This piece joins a drone's tubular arm to its folding hinge. Datum: hinge axis, x outboard, z up.

- It swings 90° down between cheeks 20 mm apart. A back wall stands at x = −9.
- Hinge pin 3.97 mm at the datum. A lock pin of the same size crosses at x = 18, z = 0, seats in the cheeks and must slide 5 mm outboard.
- A fixed stop above, its underside at z = 23.95, reaches from x = 10 out to x = 20.5.
- Carbon tube 18 × 16 mm, axis at z = 14, inner end at x = 21.
- Motor leads run through the tube and out at the back, through a rubber plug for a 16 mm bore.
- The lock's slider, 14.5 mm wide, runs under the arm with its top at z = 3.6. Its 5.5 mm spring, axis at z = 0.8, lies in a pocket of the slider, 6 mm wide, open above and with its floor at z = −2.1, and pushes outboard against this piece at x = 37.5 with up to 9 N.
- 15 N up or down at x = 386. 1,600 a year.

The leads need the bore, so both pins pass below it, through a keel of two walls under a round sleeve. Down-load puts 15 × 386 / 18 = 322 N on the lock pin. Each 2.5 mm wall, less its 0.3 mm chamfer, sees 161 / (2.2 × 3.97) = 18 MPa of bearing pressure. Milled 7075 allows such thin walls.

The sleeve is 19.9 mm across, 0.1 mm less than the fork, and its crown meets the stop at z = 23.95. The tube is bonded 26 mm deep in an 18.1 mm socket, which leaves 0.05 mm all round for epoxy. Behind it the bore is 16 mm.

The lock pin's slots are 4.05 mm wide. They end where the pin has moved 5 mm and run on 0.5 mm behind its home, so the pin seats in the cheeks and not in the slot. An 8.4 mm gap lightens the walls between the pins. The keel ends at x = 27.5. Beyond it a rib carries the spring's abutment.

CAD program (CadQuery, mm):

```python
"""Arm root. Bonded to the tube. Pivot and latch lie in the keel under it, so that nothing crosses its bore."""

from math import cos, pi, radians, sin, tan
import cadquery as cq

LEAD_IN, WIDE_LEAD_IN = 0.3, 0.5
PIVOT_DROP = 14
FORK_W = 20
PIVOT_D = 4
PIN_PLAY = 0.03
PIN_D = PIVOT_D - PIN_PLAY
LATCH_X, LATCH_TRAVEL = 18, 5
NOTCH_W, LATCH_SPARE = 4.05, 0.5  # notches and slots; a slot runs on so far behind the seated pin
SPRING_D = 5.5
SPRING_SEAT = 37.5
TUBE_D = 18
TUBE_WALL = 1
TUBE_BORE = TUBE_D - 2 * TUBE_WALL
BOND_GAP = 0.1  # on the diameter, for epoxy
ROOT_PLAY, ROOT_END = 0.1, 47
ROOT_D = FORK_W - ROOT_PLAY
ROOT_TAIL, TUBE_SEAT = -4.5, 21
KEEL_END, KEEL_DEPTH, KEEL_WALL, KEEL_FLOOR = 27.5, 4.5, 2.5, 3.8  # two walls under the root carry both pins
KEEL_GAP_W, KEEL_GAP_X = 8.4, 8.7  # lightens the walls between the pins
ABUTMENT_L, ABUTMENT_W, RIB_ANGLE = 3, 5.6, 65  # the latch spring's seat, and the rib that it stands on
KNOB_PLAY = 0.2
KNOB_TOP = KEEL_FLOOR - KNOB_PLAY
POCKET_FLOOR = KNOB_TOP - SPRING_D - KNOB_PLAY
ABUTMENT_Z = POCKET_FLOOR + KNOB_PLAY


def arm_root_end(x, angle, bottom):
    """The round sleeve seen along the arm, with two flanks that leave it at this angle from below and run down to the bottom."""
    radius, a = ROOT_D / 2, radians(angle)
    y, z = radius * sin(a), PIVOT_DROP - radius * cos(a)
    foot = y - (z - bottom) * tan(pi / 2 - a)
    return (
        cq.Workplane("YZ")
        .workplane(offset=x)
        .moveTo(y, z)
        .threePointArc((0, PIVOT_DROP + radius), (-y, z))
        .lineTo(-foot, bottom)
        .lineTo(foot, bottom)
        .close()
    )


outer, bore, socket = ROOT_D / 2, TUBE_BORE / 2, (TUBE_D + BOND_GAP) / 2
rib_end = SPRING_SEAT + ABUTMENT_L

keel = (
    arm_root_end(ROOT_TAIL, 90, -KEEL_DEPTH)
    .extrude(KEEL_END - ROOT_TAIL)
    .faces("<X")
    .edges()
    .chamfer(WIDE_LEAD_IN)
)
keel_space = cq.Workplane(origin=(0, 0, KEEL_FLOOR - ROOT_D)).box(
    2 * ROOT_END, ROOT_D - 2 * KEEL_WALL, ROOT_D, centered=(True, True, False)
)
rib = arm_root_end(KEEL_END, RIB_ANGLE, KEEL_FLOOR).extrude(rib_end - KEEL_END)
abutment = cq.Workplane(origin=(SPRING_SEAT, 0, ABUTMENT_Z)).box(
    ABUTMENT_L, ABUTMENT_W, KEEL_FLOOR - ABUTMENT_Z, centered=(False, True, False)
)
sleeve = (
    cq.Workplane("YZ", origin=(rib_end, 0, PIVOT_DROP))
    .circle(outer)
    .extrude(ROOT_END - rib_end)
    .faces(">X")
    .edges()
    .chamfer(LEAD_IN)
)
root = keel.cut(keel_space).union(rib).union(abutment).union(sleeve)

root = (
    root.copyWorkplane(cq.Workplane("ZY", origin=(ROOT_TAIL, 0, PIVOT_DROP)))
    .cskHole(2 * bore, 2 * (bore + LEAD_IN), 90)
    .copyWorkplane(cq.Workplane("YZ", origin=(ROOT_END, 0, PIVOT_DROP)))
    .cskHole(2 * socket, 2 * (socket + LEAD_IN), 90, depth=ROOT_END - TUBE_SEAT)
)

pivot_hole = cq.Workplane("XZ").circle(PIVOT_D / 2).extrude(ROOT_D, both=True)
latch_slot = (
    cq.Workplane("XZ")
    .center(LATCH_X + (LATCH_TRAVEL - LATCH_SPARE) / 2, 0)
    .slot2D(LATCH_TRAVEL + LATCH_SPARE + PIN_D, NOTCH_W)
    .extrude(ROOT_D, both=True)
)
root = root.cut(pivot_hole).cut(latch_slot)
flanks = root.faces("<Y").vals() + root.faces(">Y").vals()
root = root.newObject(
    [edge for flank in flanks for mouth in flank.innerWires() for edge in mouth.Edges()]
).chamfer(LEAD_IN)

keel_gap = (
    cq.Workplane("XZ")
    .center(KEEL_GAP_X, KEEL_FLOOR - KNOB_PLAY - ROOT_D / 2)
    .slot2D(ROOT_D, KEEL_GAP_W, 90)
    .extrude(ROOT_D, both=True)
)

result = root.cut(keel_gap)
```
